Design a replaceable sliding liner for the clamps that guide a drill's feed beam.

The beam has square beads, set on edge and clad in thin stainless sheet. Seen along the beam, the sheet's corner is 16.15 mm from the bead's centre, measured to where its outer faces would meet; the bend itself has an outside radius of 1.76 mm. The clamp has a matching 90° groove whose bottom is 23.5 mm from the same centre; its mouth lies 6 mm from the centre. The clamp is 410 mm long, and plates on its ends stop the liner from creeping out.

The beam slides 1,500 mm at about 100 mm/s. One liner may carry 7 kN up or down. Grit and water get in, and grease would hold the grit. We fit 240 a year, plus spares.

Grit, water and no grease call for a plastic that slides dry on stainless steel and can be changed on site. I choose PA6, sawn from V profile to 398 mm, 12 mm shorter than the clamp.

The outside fills the clamp's groove. The inside corner is 16.6 mm from the bead's centre, so there is 0.45 mm of play at the corner, or 0.32 mm square to each face. The wall is then 4.9 mm thick.

The liner needs this room to swell, as soaked PA6 grows by about 2.5%. At the clamp's full 410 mm it would grow by 10 mm, where the end plates leave no room, so it would bow and grip the bead. From 398 mm it grows to 408 mm, and 2 mm stay free. The wall grows by 0.12 mm, which leaves 0.2 mm of play square to each face. With the inside corner at 16.4 mm, only 0.05 mm would be left.

Both legs stop at the groove's mouth, so nothing sticks out toward the beam. Each has a sliding face about 15 mm wide, of which the sheet touches 12.6 mm, as its bend is rounded. If one face carries the 7 kN, the 45° slope raises it to 9.9 kN: over 12.6 × 398 mm this is 2.0 MPa. At 100 mm/s that makes 0.2 MPa·m/s, twice the 0.1 or so that dry PA6 bears in steady running. But a full stroke lasts only 15 s, and the beam then stands while a hole is drilled: even at one stroke a minute the mean is 0.05 MPa·m/s, which PA6 bears.

There are no holes or screws in the liner, as the end plates hold it. It is symmetrical, so it can be turned end for end.

The part in CadQuery (millimetres):

```python
"""Clamp liner."""

import math
import cadquery as cq

T1 = 0.76
CLAMP_L = 410
SWELL_ROOM = 12  # between the end plates: soaked PA6 grows by about 2.5%
BEAD = 15
BEAD_Y = 84
STRIP_OUT = BEAD + (T1 + 0.05) * math.sqrt(2)
LINER_IN = STRIP_OUT + 0.45  # the wall swells too
LINER_OUT = 23.5
BLOCK_Y = 90


def vee(apex):
    """The three corners of a V about a bead's middle, cut off at the mouth of the clamp's groove."""
    inner = BLOCK_Y - BEAD_Y
    return [(inner, apex - inner), (apex, 0), (inner, inner - apex)]


def liner_section():
    return vee(LINER_OUT) + vee(LINER_IN)[::-1]


length = CLAMP_L - SWELL_ROOM

liner = (
    cq.Workplane("YZ")
    .workplane(offset=-length / 2)
    .polyline(liner_section())
    .close()
    .extrude(length)
)

result = liner
```
